Four corner lights show people which way a hospital robot is about to move. Each needs a diffuser that glows evenly; 600 a year, and one design should suit left and right corners.

It fills a slot 12.5 mm high between a skirt and a hood. Measured in mm from the robot's centreline and mid-length, the body line is a bow of radius 1,500 with its tip at y 597, a corner of radius 68 and a side at x 283. The visible face should lie 3 outside this line, flush with the hood. The slot runs from x 160 on the bow to y 470 on the side. At its inner end the hood's rim slants down over 10 mm, and light must not leak there.

M3 screws come from above at (167, 581) and (276, 478), into a shelf below. LEDs shine outward from about 15 mm behind. It is wiped daily.

The shape is the same at every height, so it can be cut from plate and needs no mould. I use 12 mm opal acrylic, which leaves 0.5 mm in the slot. Plate sold as 12 mm may be thicker, by 0.6 mm if extruded and 1.6 mm if cast, and would then hold the hood up. So I use only plate that measures 12.3 mm or less. The laser cuts the visible face and leaves it glossy, with no polishing. It also leaves stress in that face, which alcohol in the daily wipes would craze. So the cut pieces are annealed for 4 hours at 80 °C, and cooled slowly, before they are taped and fitted.

The wall is 5 mm thick and follows the body line round the corner. Opal material scatters the light of the single LEDs, and the 15 mm behind it lets their beams overlap first. The visible face stops 0.5 mm short of the slot's ends.

Two round lugs, 11 mm across with 3.4 mm holes, sit behind the wall over the shelf's threads. From the inner lug a 4 mm thick tail runs on behind the hood and closes its slanted rim. As it is opal too, it would still let light through there, and the wall's bare end beside it, 4 mm deep, would shine into the same gap. So a strip of opaque black polyester tape, 12 x 17 mm, is pressed into the corner between them before the piece is fitted. It covers 13 mm of the tail's front face and the wall's end.

Top and bottom are identical, so the piece turned over fits the opposite corner.

The part in build123d (millimetres):

```python
"""Light guide. A thin opal wall, lit from right behind; turned over, it serves the other corner.

x and y run from the robot's centreline and mid-length, but the front lies toward -y, so the brief's y values are negative here. z = 0 is at half the guide's height.
The cut piece is annealed for 4 hours at 80 °C, and then taped, before it is fitted.
"""

import math
from build123d import *

HALF, NOSE = 283, 597  # the frame's line, on which the covers lie: half width and tip
BOW, BOW_ANGLE, CORNER = 1500, 8.4, 68  # the nose's bow, half its angle, and the corner radius
BOW_FLAT = (HALF - CORNER - (BOW - CORNER) * math.sin(math.radians(BOW_ANGLE))) / math.cos(math.radians(BOW_ANGLE))  # a short straight between bow and corner, for the rolls
SEAM_Y = 470
LIGHT_H = 12  # from plate that measures 12.3 or less, as the slot is 12.5 high
HOOD_T = 3
LIGHT_X, LIGHT_SLANT = 160, 10  # where a corner light begins; the hood's rim runs up to it at 45 degrees
LIGHT_WALL, LIGHT_LUG, LIGHT_LUG_IN, LIGHT_LUG_END = 5, 11, 7, 8  # the opal wall; its two lugs, their screws' distance behind the frame's line and from its ends
CLEAR = {3: 3.4, 4: 4.5, 5: 5.5, 6: 6.6, 8: 9, 12: 13.5}


def corner_centre(nose=NOSE):
    a = math.radians(BOW_ANGLE)
    return Vector(HALF - CORNER, BOW - nose - (BOW - CORNER) * math.cos(a) + BOW_FLAT * math.sin(a))


def plan(out, back, nose=NOSE):
    """The front end seen from above, from y = -back to the tip, and out beyond the frame's line."""
    a = math.radians(BOW_ANGLE)
    normal, centre = Vector(math.sin(a), -math.cos(a)), corner_centre(nose)
    bow_end, corner_start = Vector(0, BOW - nose) + normal * (BOW + out), centre + normal * (CORNER + out)
    with BuildSketch() as outline:
        with BuildLine():
            ThreePointArc((-bow_end.X, bow_end.Y), (0, -nose - out), bow_end)
            for m in (1, -1):
                Line((m * bow_end.X, bow_end.Y), (m * corner_start.X, corner_start.Y))
                RadiusArc((m * corner_start.X, corner_start.Y), (m * (HALF + out), centre.Y), -m * (CORNER + out))
                Line((m * (HALF + out), centre.Y), (m * (HALF + out), -back))
            Line((-HALF - out, -back), (HALF + out, -back))
        make_face()
    return outline.sketch


def on_bow(along, z, out=0, nose=NOSE):
    """The plane that touches the bow at this distance from its middle; its normal points outward and its y up."""
    a = along / BOW
    return Plane(origin=((BOW + out) * math.sin(a), BOW - nose - (BOW + out) * math.cos(a), z), x_dir=(math.cos(a), math.sin(a), 0), z_dir=(math.sin(a), -math.cos(a), 0))


GUIDE_LUGS = [on_bow(LIGHT_X + LIGHT_LUG_END, 0, -LIGHT_LUG_IN), Plane(origin=(HALF - LIGHT_LUG_IN, -SEAM_Y - LIGHT_LUG_END), x_dir=(0, 1, 0), z_dir=(1, 0, 0))]

lugs = [Location(lug.origin, math.degrees(math.atan2(lug.x_dir.Y, lug.x_dir.X))) for lug in GUIDE_LUGS]
with BuildPart() as guide:
    with BuildSketch():
        add(plan(HOOD_T, SEAM_Y + 0.5))
        add(plan(HOOD_T - LIGHT_WALL, SEAM_Y), mode=Mode.SUBTRACT)
        with Locations((LIGHT_X + 0.5, -NOSE)):
            Rectangle(200, 400, align=(Align.MIN, Align.CENTER), mode=Mode.INTERSECT)
        with Locations(lugs[0] * Pos(0, 1 - LIGHT_LUG_IN)):  # its tail closes the hood's slant from behind; opaque tape, 12 x 17, covers its front face and the wall's end
            Rectangle(LIGHT_LUG_END + LIGHT_SLANT + 2, LIGHT_WALL - 1, align=(Align.MAX, Align.MIN))
        with Locations(*lugs):
            Circle(LIGHT_LUG / 2)
            Rectangle(LIGHT_LUG, LIGHT_LUG_IN, align=(Align.CENTER, Align.MAX))
            Circle(CLEAR[3] / 2, mode=Mode.SUBTRACT)
    extrude(amount=LIGHT_H / 2, both=True)

result = guide.part
```
